- Tilts a welding table by hand and holds it wherever it stops.
- Datum: the mesh, on the worm's axis; positive toward the handwheel.
- Mates with a hardened gear sector: module 2, 150 teeth to the full circle, 20° pressure angle, 3.43° right-hand helix, 20 mm wide, centres 167 mm.
- Runs in two 17 mm bronze bushes, from -70 to -48 and from 48 to 70.
- The lower bush's block reaches from -73 to -45. A 17 x 30 x 9 thrust bearing lies on each of its faces.
- Driven by a hollow shaft: 12 mm bore, 21 mm deep, mouth at 71, keyway 4 mm wide.
- Loads: 2.7 kN along the axis, 12 N m.
- Open gearing in grease, with dust about; 200 a year.

The sector fixes the thread: its pitch diameter is 300.5 mm, so 167 mm centres leave 33.5 mm for a single-start worm with a 6.3 mm lead. The sliding flanks are loaded hard against a hardened mate, so I turn the worm from 16MnCr5, case-harden it and polish the flanks. The M12 thread and its relief are masked from the case, which would leave them brittle. The journals are ground.

The thread is 48 mm long. Below it a 26 mm collar, from -36 to -24, presses on the first thrust bearing. The 17 mm journal runs through both bearings and their block and ends 1.5 mm inside the outer one, so that a nut on the M12 end, over a 2.5 mm washer, clamps the bearing and not the journal. That nut sets the end play. It needs the washer, for at 18 mm across flats it would hardly catch the rim of the 17 mm bore.

The bearing's balls run at about 23.5 mm and its ring wants backing out to 25 mm. With 0.5 mm chamfered off its edge, the collar's flat face ends just there; at 22 mm, like the shaft above the thread, it would end at 21 mm, inside the balls. The collar still lies below the thread's 28.5 mm root. Of the designer of the nut's washer I ask 30 mm across, like the bearing, where the usual M12 washer has 24 mm: its 13 mm bore can sit 1.75 mm off centre on the 9.5 mm relief, so it needs at least 25 + 2 x 1.75 = 28.5 mm.

The thinnest section is the 9.5 mm relief behind the M12 thread: 2,700 N/71 mm² = 38 MPa.

At the other end a 12 mm stub, 20 mm long, enters the hollow shaft with a 4 mm key. Its shoulder stops 1 mm short of the mouth, so the thrust stays out of the drive. Centres in both ends serve for cutting and grinding.

The model, in build123d:

```python
"""Tilt worm."""

from math import cos, pi, radians, tan
from build123d import *

play = 0.05
tilt_module, tilt_teeth, tilt_centres = 2, 150, 167
tilt_helix = 3.43  # the worm holds the load down to a friction of 0.06
tilt_pitch_d = tilt_module * tilt_teeth / cos(radians(tilt_helix))
tilt_worm_d, tilt_lead = 2 * tilt_centres - tilt_pitch_d, pi * tilt_pitch_d / tilt_teeth
journal_d, shaft_d, worm_half = 17, 22, 24
collar_d = 26  # its chamfer leaves a flat face of 25, which backs the thrust bearing's ring
thrust_t = 9
shoulders = (-36, 44)  # along the worm, from the mesh
block_l = 28
blocks_at = (shoulders[0] - thrust_t - block_l / 2, shoulders[1] + 1 + block_l / 2, 177)  # middles of the bushes' blocks: the first takes the thrust both ways, the second carries the drive with the hollow shaft; the third is not the worm's
thrust_end = shoulders[0] - 2 * thrust_t - block_l - play
reducer_l = 60
reducer_pilot_l = 2
reducer_bore = 12
reducer_deep = 20
reducer_at = blocks_at[1] + block_l / 2
keys = {"wheel": (12, 8, 32, 5), "handwheel": (5, 5, 22, 3), "reducer": (4, 4, 16, 2.5), "pulley": (5, 5, 10, 3)}  # DIN 6885: width, height, length, depth in the shaft


def flat(points, plane=Plane.XY, rounds=()):
    """A polygon; rounds lists (corner's number, radius)."""
    with BuildSketch() as s:
        Polygon(*points, align=None)
        for k, radius in rounds:
            fillet(s.vertices().sort_by_distance((*points[k], 0))[0], radius)
    return plane * s.sketch


def stepped(start, *steps, edge=0.5):
    """The (radius, z) line of a shaft or bore from z = start through steps of (diameter, end); outer corners are chamfered."""
    line = []
    for k, (d, end) in enumerate(steps):
        r, before, after = d / 2, steps[k - 1][0] / 2 if k else 0, steps[k + 1][0] / 2 if k + 1 < len(steps) else 0
        line += [(r - c, start), (r, start + c)] if (c := min(edge, r - before)) > 0.15 else [(r, start)]
        line += [(r, end - c), (r - c, end)] if (c := min(edge, r - after)) > 0.15 else [(r, end)]
        start = end
    return [p for k, p in enumerate(line) if not k or p != line[k - 1]]


def half(outside, inside=None, rounds=()):
    """The half section of a turned piece."""
    inside = inside or [(0, outside[0][1]), (0, outside[-1][1])]
    return flat([*outside, *inside[::-1]], Plane.XZ, rounds)


centre_d = 4  # lathe centres, 60 degrees
centre_depth = centre_d / 2 / tan(radians(30))


def centred(line, low=True, high=True):
    """The axis of a shaft's half section, with a centre hole in one end or both."""
    start, end = line[0][1], line[-1][1]
    return [*([(centre_d / 2, start), (0, start + centre_depth)] if low else [(0, start)]), *([(0, end - centre_depth), (centre_d / 2, end)] if high else [(0, end)])]


def keyway(key, d, mid):
    """The outline of a key seat on the +X side of a shaft along Z, at its floor."""
    w, _, length, depth = keys[key]
    with BuildSketch(Plane.YZ.offset(d / 2 - depth)) as s:
        with Locations((0, mid)):
            SlotOverall(length, w, rotation=90)
    return s.sketch


def worm_groove(module, pitch_d, lead):
    """Root radius, and the groove's half width there."""
    return pitch_d / 2 - 1.25 * module, lead / 4 - 1.25 * module * tan(radians(20))


def worm_turns(module, pitch_d, lead, half_length):
    """The groove of a right-handed single-start worm, turn by turn; it crosses +X at z = 0."""
    root, low = worm_groove(module, pitch_d, lead)
    high, wide = root + 2.4 * module, low + 2.4 * module * tan(radians(20))
    groove = flat([(root, -low), (high, -wide), (high, wide), (root, low)], Plane.XZ).face()
    turn = Solid.sweep(groove, Wire([Edge.make_helix(lead, lead, pitch_d / 2)]), is_frenet=True)
    count = int(half_length / lead + 1.5)
    return [Pos(0, 0, k * lead) * turn for k in range(-count, count)]


relief_d, relief_l, worm_thread_l = 9.5, 4, 16  # the relief behind the M12 thread, and the thread's length
worm_stub, shaft_stub = reducer_at - reducer_pilot_l - 1, reducer_at + reducer_l + 0.3  # the worm's shoulder before the hollow shaft; shaft_stub belongs to the handwheel's shaft, not to this part
tilt_worm_start, tilt_worm_end = thrust_end + 1.5 - relief_l - worm_thread_l, worm_stub + reducer_deep
tilt_worm_line = stepped(tilt_worm_start, (12, tilt_worm_start + worm_thread_l), (relief_d, thrust_end + 1.5), (journal_d, shoulders[0]), (collar_d, -worm_half), (tilt_worm_d + 2 * tilt_module, worm_half),
                         (shaft_d, shoulders[1]), (journal_d, worm_stub), (reducer_bore - 0.02, tilt_worm_end))
reducer_keys = worm_stub + reducer_deep / 2, shaft_stub - reducer_deep / 2

with BuildPart() as p:
    revolve(half(tilt_worm_line, centred(tilt_worm_line)), Axis.Z)
    for turn in worm_turns(tilt_module, tilt_worm_d, tilt_lead, worm_half):
        add(turn, mode=Mode.SUBTRACT)
    extrude(keyway("reducer", reducer_bore, reducer_keys[0]), reducer_bore, mode=Mode.SUBTRACT)

result = p.part
```
